Four flat quadcopter arms lie on a floor plate, and this piece clamps them from above. Origin at the middle of the craft, x forward, y left, in mm.

- (±26.8, ±31.9): M3 screws enter from above, heads 5.7 across. The arms are 10 wide here.
- (±28.5, ±12.5): M3 screws come up from below into 6 mm standoffs that stand on this piece.
- (±15.25, ±15.25): M3 screws come up from below; a nut, 5.5 across flats, tightens on this piece.
- (±10, ±10): M2 screws for small boards.

The feet of the upright camera plates begin at x = 35, so stay behind that.

At full throttle an arm pushes up with about 41 N at its outermost screw. Every gram flies, and the craft lands in wet grass. Yearly need: 2,000.

The clamp needs material at the twelve M3 screws and little elsewhere. I rout it from 2 mm carbon/epoxy sheet, which is light and does not mind water.

Lobes of 5 mm radius match the 10 mm arms, so the clamp supports each arm across its full width at the outermost screw. Ears of 3 mm radius match the standoffs and end at x = 31.5, which leaves at least 3.5 mm to the camera plates' feet. Between the ears a round notch cuts back to x = 14, and the flanks are hollowed to 17.2 mm from the centre line. Both cuts save mass, as do four small windows in the middle.

The plate is worked from above, edge chamfer included, then turned over. The lead-ins follow the screws: on top at the outermost four, and underneath at the other eight, where they help the plate drop over screws already standing.

CAD program (FreeCAD, mm):

```python
"""Centre plate."""

import math
import FreeCAD as App
import Part
from FreeCAD import Vector

ARM_ANGLE = 50  # from the centre line: a squashed X
ARM_SCREW_R = 41.7
MID_POST = (28.5, 12.5)
STACK = 30.5  # flight controller pattern 30.5 x 30.5, M3
SMALL_STACK = 20  # flight controller pattern 20 x 20, M2
M3_HOLE = 3.2
M2_HOLE = 2.2
LEAD_IN = 0.3  # at the mouths of the screw holes
PLATE_T = 2
EDGE_CHAMFER = 0.4
KNURL_D = 6  # of the standoffs, over their knurl; the ears match it
UP = Vector(0, 0, 1)
DOWN = Vector(0, 0, -1)


def swap(a, b):
    """From (forward, sideways) on the frame to (along, across) on an arm, and back."""
    c, s = math.cos(math.radians(ARM_ANGLE)), math.sin(math.radians(ARM_ANGLE))
    return a * c + b * s, a * s - b * c


def pair(x, y):
    return [(x, y), (x, -y)]


def four(x, y):
    return pair(x, y) + pair(-x, y)


def both_sides(half):
    """The whole outline from its left half, nose to tail."""
    return half + [(x, -y, r) for x, y, r in reversed(half) if y]


def aft(circles):
    """The same stretch of outline behind the middle."""
    return [(-x, y, r) for x, y, r in reversed(circles)]


SHANK_W = 10
ARM_SCREW = swap(ARM_SCREW_R, 0)
NECK_R = 9
LOBE = (*ARM_SCREW, SHANK_W / 2)
NECK = (*swap(40, SHANK_W / 2 + NECK_R), -NECK_R)
BAY = (0, 32.2, -15)
POST_EAR = (*MID_POST, KNURL_D / 2)
ROOT_NOTCH = (23.5, 0, -9.5)  # between the middle standoffs
STACK_SCREW = (STACK / 2, STACK / 2)
SMALL_HOLES = four(SMALL_STACK / 2, SMALL_STACK / 2)
MID_POSTS = four(*MID_POST)
VENT_W = 2
VENT_R = VENT_W / 2
CROSS_VENT = both_sides([(-0.7, 0, 8), (5.9, 2.8, VENT_R), (3, 0, VENT_R)])
CENTRE_QUARTER = [ROOT_NOTCH, POST_EAR, NECK, LOBE]
CENTRE_OUTLINE = both_sides([*CENTRE_QUARTER, BAY, *aft(CENTRE_QUARTER)])


def outline(circles):
    """The face inside the circles and their tangents."""
    ring = [(Vector(x, y, 0), r) for x, y, r in circles]
    runs = []
    for (a, ra), (b, rb) in zip(ring, ring[1:] + ring[:1]):
        angle = math.atan2(b.y - a.y, b.x - a.x) - math.asin((rb - ra) / (b - a).Length)
        heading = Vector(math.cos(angle), math.sin(angle), 0)
        left = Vector(-heading.y, heading.x, 0)
        runs.append((a - left * ra, b - left * rb, heading))
    edges = []
    for (start, end, heading), (onward, _, turned), (centre, r) in zip(
        runs, runs[1:] + runs[:1], ring[1:] + ring[:1]
    ):
        edges.append(Part.LineSegment(start, end).toShape())
        # the arc bulges midway between the old heading and the reverse of the new one
        middle = centre + (heading - turned).normalize() * abs(r)
        edges.append(Part.Arc(end, middle, onward).toShape())
    return Part.Face(Part.Wire(edges))


def cross_vents():
    vent = outline(CROSS_VENT).extrude(Vector(0, 0, PLATE_T))
    return [vent.rotated(Vector(0, 0, 0), UP, 90 * i) for i in range(4)]


def screw_holes(spots, height, into):
    """M3 holes with a 90 degree lead-in at the mouth."""
    r = M3_HOLE / 2
    sink_r = r + LEAD_IN
    tools = []
    for x, y in spots:
        mouth = Vector(x, y, height)
        tools.append(Part.makeCylinder(r, PLATE_T, mouth, into))
        tools.append(Part.makeCone(sink_r, 0, sink_r, mouth, into))
    return tools


plate = outline(CENTRE_OUTLINE).extrude(Vector(0, 0, PLATE_T))
top_edges = [e for e in plate.Edges if e.CenterOfMass.z > PLATE_T - 0.001]
plate = plate.makeChamfer(EDGE_CHAMFER, top_edges)
plate = plate.cut(cross_vents())
plate = plate.cut(
    screw_holes(four(*ARM_SCREW), PLATE_T, DOWN)
    + screw_holes(MID_POSTS + four(*STACK_SCREW), 0, UP)
)
plate = plate.cut([Part.makeCylinder(M2_HOLE / 2, PLATE_T, Vector(x, y, 0)) for x, y in SMALL_HOLES])

result = plate
Part.show(result)
```
